Hirers bolt their own grippers to this last piece of a robot arm, 150 a year, so its threads see many changes. Its outer face, 13 mm beyond the reducer's output face, follows ISO 9409-1-31.5-4-M5: a 40 mm h8 spigot, a 20 mm H7 recess, four M5 threads on a 31.5 mm circle and a 5 mm H7 pin hole on that circle at 0°, between two threads. The output is 45 mm across, stands 3 mm out of its housing and offers M3 threads at 15.5 mm radius, 14° to either side of 90°, 180° and 270°, and, at 19 mm radius and -22°, a slip hole for the 3 mm dowel that is pressed into this piece; it can twist the piece with 16 N m, while the wrist can tilt it with 43 N m.

Worn M5 threads would end this part's life, so it is 42CrMo4 and not aluminium, and the threads are 9 mm deep, 1.8 times their diameter. They are blind, because in a through thread a tool's screw that reaches more than 13 mm in would bear on the reducer's output and push the piece off it, against the M3 screws. Now a long screw jams at the thread's end, and 1.2 mm of steel stays between the drill's point and the output. A jammed screw still leaves the gripper loose, so the hirers' instructions must limit the reach to 8 mm before any piece goes out. Nearly everything else is round, so it is turned from both ends, then drilled, tapped and reamed.

Behind, a 45 mm register 2 mm deep centres it on the output and leaves 1 mm to the housing. The body is 50 mm across, with the 40 mm spigot standing 5 mm out of it. The 20 mm recess runs on as a through bore.

Six M3 screws sit between the tool's threads. Their heads lie in 6 mm counterbores, 8 mm deep, so a tool seats flat over them, and 5 mm of steel remains under each head. At 3.5 kN each they grip 6 x 3.5 kN x 0.15 x 15.5 mm = 49 N m, three times the twist. To lever the piece off, a tilt would need about 6 x 3.5 kN x 17 mm = 357 N m, far more than 43. The dowel hole only sets the angle. A notch in the rim marks zero.

The part in CadQuery (millimetres):

```python
"""Tool flange."""

import math
import cadquery as cq

TOOL_L = 103  # from the axis on which the wrist tilts to the tool face
PILOT_L = 2
LEAD = 0.5
MARK_W = 4  # with the axis at zero, a gauge blade of this width with a half-round edge enters this piece's notch and the wrist's
POINT = math.tan(math.radians(20))  # a 140 degree drill's point, by its radius
RUN_OUT = 2.5  # pitches drilled beyond a thread


def polar(r, degrees):
    return r * math.cos(math.radians(degrees)), r * math.sin(math.radians(degrees))


def turned(contour):
    """A turned solid from its half section, each corner (diameter, z)."""
    return cq.Workplane("XZ").polyline([(d / 2, z) for d, z in contour]).close().revolve(360, (0, 0, 0), (0, 1, 0))


def stepped_hole(d, depth, core, drilled):
    """A blind hole's room, its mouth at the origin: d to its depth, then the core drill and its point."""
    return turned([(0, 0), (d, 0), (d, -depth), (core, -depth), (core, -drilled), (0, -drilled - core / 2 * POINT)]).val()


def reamed_hole(d, depth):
    return stepped_hole(d, depth, d - 0.2, depth + 1)


J6_HOLES = [polar(15.5, side + a) for side in (90, 180, 270) for a in (-14, 14)]  # between the tool's threads
J6_OUT_Z, J6_OUT_D = 34, 45
DOWEL_D, DOWEL_L, DOWEL_SPOT = 3, 8, polar(19, 22)  # clocks a link on its output; it is pressed into the link on the bench and slips into the output, whose bearing so takes no press force

J6_SEAT = 48
J6_ADAPTER_T = 8
TOOL_T = TOOL_L - J6_SEAT - J6_ADAPTER_T - J6_OUT_Z
TOOL_D, TOOL_SPIGOT, TOOL_SPIGOT_L, TOOL_RECESS, TOOL_PCD, TOOL_GRIP = 50, 40, 5, 20, 31.5, 5
SHOULDER = TOOL_T - TOOL_SPIGOT_L

outside = [
    (TOOL_SPIGOT - 1, TOOL_T),
    (TOOL_SPIGOT, TOOL_T - LEAD),
    (TOOL_SPIGOT, SHOULDER),
    (TOOL_D - 1, SHOULDER),
    (TOOL_D, SHOULDER - LEAD),
    (TOOL_D, -PILOT_L),
]
inside = [
    (TOOL_RECESS + 1, TOOL_T),
    (TOOL_RECESS, TOOL_T - LEAD),
    (TOOL_RECESS, 0),
    (J6_OUT_D, 0),
    (J6_OUT_D, LEAD - PILOT_L),
    (J6_OUT_D + 1, -PILOT_L),
]
tool_face = cq.Workplane("XY", origin=(0, 0, TOOL_T))

# screw holes and counterbores
piece = (
    turned(outside + inside[::-1])
    .copyWorkplane(tool_face)
    .pushPoints(J6_HOLES)
    .cboreHole(3.4, 6, TOOL_T - TOOL_GRIP)
)

# tool threads, M5
thread = stepped_hole(5, 9, 4.2, 9 + RUN_OUT * 0.8)  # blind, so that a tool's long screw cannot push the piece off the output
threads = tool_face.polarArray(TOOL_PCD / 2, 45, 360, 4).eachpoint(lambda place: thread.moved(place), True)
piece = piece.cut(threads)

# pin hole
piece = piece.cut(cq.Workplane(obj=reamed_hole(5, 8)).translate((TOOL_PCD / 2, 0, TOOL_T)))

# J6 zero mark
mark_length = 8
zero_mark = (
    cq.Workplane("XY", origin=(TOOL_D / 2 + mark_length / 2, 0, SHOULDER))
    .slot2D(mark_length + MARK_W, MARK_W)
    .extrude(-5)
)
piece = piece.cut(zero_mark)

# J6 dowel hole, drilled from the output's side
dowel_hole = (
    cq.Workplane(obj=reamed_hole(DOWEL_D, DOWEL_L / 2))
    .rotate((0, 0, 0), (1, 0, 0), 180)
    .translate((DOWEL_SPOT[0], -DOWEL_SPOT[1], 0))
)
piece = piece.cut(dowel_hole)

result = piece
```
